Design the seal under the sloping rear hatch of a robot that works in rain and dust (IP54).

The hatch lies on a steel rim. Measured down the slope from the top fold, the rim is 392 mm long, and the walls' inner faces are 344 mm apart. The flat land is 29 mm wide along the sides and at the top end, and 25 mm at the bottom end, where the last 5 mm of the rim's length round down into the tail with a 6.5 mm outside radius. Ten threaded inserts stand on it, with heads 13 mm across and 2 mm high, and the hatch is clamped hard onto those heads. They lie 157.5 mm either side of the middle at 56, 196 and 336 mm, and 52.5 mm either side at 15 and 377 mm.

The hatch comes off for service, and the seal should stay behind on the rim. 100 a year.

The insert heads fix the closed gap at 2 mm, so the seal must start thicker. Closed-cell foam of 3 mm is squeezed by a third, enough to follow a painted, welded rim, and the heads stop the bolts from crushing it further. Closed cells don't soak up water.

It is cut from self-adhesive sheet as one frame, since joints at the corners would be the first places to leak. One adhesive face keeps it on the rim when the hatch is lifted.

The frame is 344 × 386 mm outside, 29 mm wide at the sides and 25 mm at the ends. Holes of 13.4 mm clear the 13 mm heads. That leaves 7.8 mm of foam either side of a hole along the walls and at least 5 mm at the ends, so the seal is unbroken around every bolt. At the bottom end the outer 1.8 mm of foam lies on the start of the tail's bend, where the gap opens by up to 0.3 mm; the foam is still squeezed by a quarter there. The inner corners have a 5 mm radius against tearing.

The model, in build123d:

```python
"""Hatch gasket."""

from math import dist, radians, tan
from build123d import *

HULL_W, WALL = 350, 3
DECK_Z = 405
DECK_REAR = 295
TAIL_Y = 670
TAIL_SLOPE = 17
DECK_T, GASKET_GAP = 5, 2
GASKET_T = 3
HATCH_LAND = 25
RIM_NUT_HEAD = 13
DECK_BOLT_X = 157.5
HATCH_BOLTS, HATCH_END_SPAN, HATCH_END_IN = (56, 196, 336), 105, 15  # down the slope, and a pair at each end
INNER_W = HULL_W - 2 * WALL
RIM_Z = DECK_Z - DECK_T - GASKET_GAP
LEDGE_W = INNER_W - 2 * DECK_BOLT_X
RIDGE = (DECK_REAR, RIM_Z)
STERN = (TAIL_Y, RIM_Z - (TAIL_Y - DECK_REAR) * tan(radians(TAIL_SLOPE)))
SLOPE_L = dist(RIDGE, STERN)
SIDES = (1, -1)


def ears(span, at=(0, 0)):
    return [(at[0] + i * span / 2, at[1]) for i in (-1, 1)]


HATCH_ENDS = (HATCH_END_IN, SLOPE_L - HATCH_END_IN)
HATCH_HOLES = [*((s * DECK_BOLT_X, y) for s in SIDES for y in HATCH_BOLTS), *(spot for y in HATCH_ENDS for spot in ears(HATCH_END_SPAN, (0, y)))]
front = 0
rear = SLOPE_L
thickness = GASKET_T
holes = [(HATCH_HOLES, RIM_NUT_HEAD + 0.4)]
window = HATCH_LAND

with BuildPart() as plate:
    with BuildSketch():
        with Locations((0, (front + rear) / 2)):
            inset = 2 * WALL if window else 0
            RectangleRounded(HULL_W - inset, rear - front - inset, 2)
            if window:
                RectangleRounded(INNER_W - 2 * LEDGE_W, rear - front - inset - 2 * window, 5, mode=Mode.SUBTRACT)
        for spots, d in holes:
            with Locations(*spots):
                Circle(d / 2, mode=Mode.SUBTRACT)
    extrude(amount=thickness)

result = plate.part
```
